- The first segment of an index or ring finger on a display figure's hand. People curl the fingers by hand, and they must stay.
- Datum: the knuckle pin's axis; the finger hangs down from it.
- Knuckle: 2 mm spring pin, in a palm slot 4.5 mm wide with 4 mm of room round the pin's axis. The palm is 12.4 mm across there.
- Next segment: its pin, 2 x 10 mm and parallel, is 22 mm below. It brings a tongue 4 mm thick with an eye of 3.6 mm radius, and is 11.8 mm across.
- Both joints curl from 0 to 70° and stop there.
- The neighbouring finger's axis is 13.6 mm away.
- Abuse: 10 N on the fingertip, 55 mm from the knuckle.
- Painted look; 200 a year.

A tongue at the top and a fork at the bottom let each joint turn on one spring pin, whose grip in the holes gives the friction. There is no screw to work loose.

The body tapers from 12.4 to 11.8 mm across, so it runs on from the palm and into the next segment, and leaves 1.2 mm to the neighbouring finger. The tongue is 4 mm thick in the palm's 4.5 mm slot; the fork's own slot is 4.5 mm too.

The stops are in the shape. Sloped shoulders round each eye meet the next piece when the joint is straight and again at 70°. At a stop, 10 N x 55 mm = 0.55 N m acts on about 6 mm, so the eye is pulled with some 90 N. Its two walls, 2.6 x 4 mm each, see 4 MPa.

At 200 a year, powder-printed PA12 needs no tool. The 2 mm holes are drilled in a jig afterwards, because a printed hole is too rough to set the friction. Then it is filled and painted.

The model, in FreeCAD:

```python
"""Finger root."""

import math
import FreeCAD as App
import Part
from FreeCAD import Vector

CURL_RANGE = 70
length, root_r, end_r = 22, 6.2, 5.9  # length, radius at the root and at the end
KNUCKLE_R, KNUCKLE_PLAY, FINGER_TONGUE, FINGER_SLOT = 3.6, 0.4, 4, 4.5
FINGER_PIN = (2, 10)


def disc(x, z, d, width):
    """A cylinder across the finger, from x toward +x."""
    return Part.makeCylinder(d / 2, width, Vector(x, 0, z), Vector(1, 0, 0))


def past_knuckle(z, way):
    """What lies beyond a segment's end, toward way along z. The back of this roof stops the joint when it is straight, the front when it is curled."""
    points = [(0, 0), (20, -way * 20 * math.tan(math.radians(CURL_RANGE / 2))), (20, way * 20), (-20, way * 20), (-20, 0)]
    outline = [Vector(-20, y, z + h) for y, h in points]
    roof = Part.Face(Part.makePolygon(outline + outline[:1])).extrude(Vector(40, 0, 0))
    return roof.cut(disc(-20, z, 2 * KNUCKLE_R, 40))


def knuckle_room(x, z, width):
    return disc(x, z, 2 * (KNUCKLE_R + KNUCKLE_PLAY), width)


def barrel(length, root_r, end_r):
    """A segment's body along -z, with the fork that takes the next segment."""
    reach = KNUCKLE_R + 1
    blank = Part.makeCone(end_r, root_r, length + 2 * reach, Vector(0, 0, -length - reach))
    blank = blank.cut(past_knuckle(-length, -1))
    blank = blank.cut(knuckle_room(-FINGER_SLOT / 2, -length, FINGER_SLOT))
    return blank.cut(disc(-20, -length, FINGER_PIN[0], 40))


segment = barrel(length, root_r, end_r)
segment = segment.cut(past_knuckle(0, 1))
for x in (-FINGER_TONGUE / 2 - 10, FINGER_TONGUE / 2):
    segment = segment.cut(knuckle_room(x, 0, 10))
segment = segment.cut(disc(-20, 0, FINGER_PIN[0], 40))

result = segment.removeSplitter()
Part.show(result)
```
